Each driven wheel of a 33 t carrier gets its torque by a duplex chain, ISO 606 16B-2, from a 14-tooth sprocket. The wheel has to turn 2.5 times slower than that. This is the wheel's sprocket; we need 96 a year.

Datum: the wheel's axis and the inner face of the hub's flange.
- The hub has a spigot of 179.95 mm diameter that stands 20 mm inward from that face. The flange is 250 mm across, with six M12 threads on 215 mm.
- The chain's two rows run 7.9 and 39.8 mm inward from the face.
- The chain case is clear to a radius of 158 mm, and to 70 mm inward, where screw heads stand on its back.

The motor's peak torque is 2400 N m at the wheel, in both directions, at up to 19 rpm. In an emergency stop the spring brake puts more on it: 12.5 kN at the tyre, 250 mm from the axis, which is 3.1 kN m. The chain runs in grease, in a closed case. It starts and stops all day, and the sprocket should outlast several chains.

A ratio of 2.5 on 14 teeth makes 35 teeth, with a pitch diameter of 283 mm. The chain then fits inside the 158 mm case. At 2400 N m it pulls with 2400 / 0.142 = 17 kN, and in an emergency stop with 3100 / 0.142 = 22 kN.

It is one ring of C45, turned with both rows on it, so the rows can't get out of step. The tips are 294 mm in diameter. Between the rows the ring is turned down to 252 mm, which keeps it clear of the chain's plates. The teeth are milled to the ISO 606 form and induction-hardened against wear. The 180 mm bore is ground after that, because hardening distorts it, and it centres the ring on the hub's spigot.

The sides of the teeth have the relief of ISO 606, which leads the chain's plates on: 0.13 x 25.4 = 3.3 mm at the tip, on a radius of 25.4 mm. Plain chamfers of 1 mm would fall 2.3 mm short of it. Both rows are turned to the relief before the teeth are milled, which leaves them 9.2 mm wide at the tips.

Six M12 screws pass through 13.5 mm holes from the inner side. At about 42 kN each and a friction of 0.15, they hold some 4 kN m, 1.3 times the 3.1 kN m of an emergency stop, so the torque goes through the clamped face and doesn't shear the screws.

The model, in build123d:

```python
"""Wheel sprocket. z runs outward along the wheel's axis; the inner face of the hub's flange is at z = 155."""

from math import cos, degrees, hypot, pi, radians, sin
from build123d import *

PITCH = 25.4
ROLLER = 15.88
ROW_W = 15.8
ROW_PITCH = 31.9
BIG_TEETH = 35
SMALL_TEETH = 14
BIG_TIP = 294
RELIEF = 0.13 * PITCH  # of each side of a tooth, at its tip
BIG_R, SMALL_R = (PITCH / 2 / sin(pi / teeth) for teeth in (BIG_TEETH, SMALL_TEETH))
SPROCKET_X1 = 155
SPROCKET_X0 = SPROCKET_X1 - ROW_PITCH - ROW_W
HUB_PCD = 215
BIG_BLANK = [(BIG_TIP, SPROCKET_X0, SPROCKET_X0 + ROW_W), (252, SPROCKET_X0 + ROW_W, SPROCKET_X1 - ROW_W), (BIG_TIP, SPROCKET_X1 - ROW_W, SPROCKET_X1)], [(180, SPROCKET_X0, SPROCKET_X1)]
CLEAR = {3: 3.4, 4: 4.5, 5: 5.5, 6: 6.6, 8: 9, 10: 11, 12: 13.5, 16: 17.5, 20: 22, 24: 26}
DOWN = (Align.CENTER, Align.CENTER, Align.MAX)


def polar(r, angle):
    return r * cos(radians(angle)), r * sin(radians(angle))


def pcd(d, count, start=0):
    return [polar(d / 2, start + 360 * i / count) for i in range(count)]


def flank(steps, edge, side):
    """(radius, z) along a stepped shaft (side 1) or bore (side -1), with a lead-in on each corner that stands out."""
    points = []
    for i, (d, start, end) in enumerate(steps):
        for z, way, other in ((start, 1, i - 1), (end, -1, i + 1)):
            rise = side * (d - steps[other][0]) / 2 if 0 <= other < len(steps) else edge
            cut = min(edge, rise) if d else 0
            points += [(d / 2 - side * cut, z), (d / 2, z + way * cut)][::way] if cut > 0 else [(d / 2, z)]
    return [p for p, before in zip(points, [(-1, 0)] + points) if hypot(p[0] - before[0], p[1] - before[1]) > 1e-6]


def half_section(outside, inside, edge=1):
    """Two rows on one ring; the sides of each fall back to the tip on a radius of one pitch, as in ISO 606."""
    (tip_d, low, waist_low), (waist_d, _, _), (_, waist_high, high) = outside
    tip, waist, bore = tip_d / 2, waist_d / 2, flank(inside, edge, -1)
    foot = tip - (RELIEF * (2 * PITCH - RELIEF)) ** 0.5  # where the relief starts
    with BuildSketch() as face:
        with BuildLine():
            for a, b in ((low, waist_low), (waist_high, high)):
                RadiusArc((foot, a), (tip, a + RELIEF), -PITCH)
                Line((tip, a + RELIEF), (tip, b - RELIEF))
                RadiusArc((tip, b - RELIEF), (foot, b), -PITCH)
            Polyline((foot, waist_low), (waist, waist_low), (waist, waist_high), (foot, waist_high))
            Polyline((foot, high), *bore[::-1], (foot, low))
        make_face()
    return Plane.XZ * face.sketch


def drill(plane, points, d, depth):
    """Holes from a plane into the piece in hand."""
    with Locations(plane * Pos(0, 0, 0.5)), Locations(*points):
        Cylinder(d / 2, depth + 0.5, align=DOWN, mode=Mode.SUBTRACT)


def top(z):
    return Pos(0, 0, z)


def gap_form(teeth):
    """ISO 606 tooth gap: radius and half angle of the roller seat, radius of the flank, and the angle that the flank runs on."""
    flank_r = round(0.12 * ROLLER * (teeth + 2))
    return 8.1, 65 - 45 / teeth, flank_r, degrees(13 / flank_r)


def tooth_gap(teeth):
    """One gap, about its roller, open to +x."""
    seat_r, seat, flank_r, run = gap_form(teeth)
    centre = Vector(polar(seat_r + flank_r, 180 - seat))
    side = [centre + Vector(polar(flank_r, share * run - seat)) for share in (0, 0.5, 1)]
    other = [Vector(p.X, -p.Y) for p in side]
    with BuildSketch() as face:
        with BuildLine():
            ThreePointArc(side[0], (-seat_r, 0), other[0])
            ThreePointArc(*side)
            ThreePointArc(*other)
            Line(side[2], other[2])
        make_face()
    return face.sketch


SPROCKET_SCREWS = pcd(HUB_PCD, 6, 30)


def sprocket(blank, teeth, radius, first):
    with BuildPart() as piece:
        revolve(half_section(*blank))
        with BuildSketch(top(SPROCKET_X0)), PolarLocations(radius, teeth, first):
            add(tooth_gap(teeth))
        extrude(amount=SPROCKET_X1 - SPROCKET_X0, mode=Mode.SUBTRACT)
    return piece.part


with BuildPart() as piece:
    add(sprocket(BIG_BLANK, BIG_TEETH, BIG_R, 180))
    drill(top(SPROCKET_X1), SPROCKET_SCREWS, CLEAR[12], SPROCKET_X1 - SPROCKET_X0)

result = piece.part
```
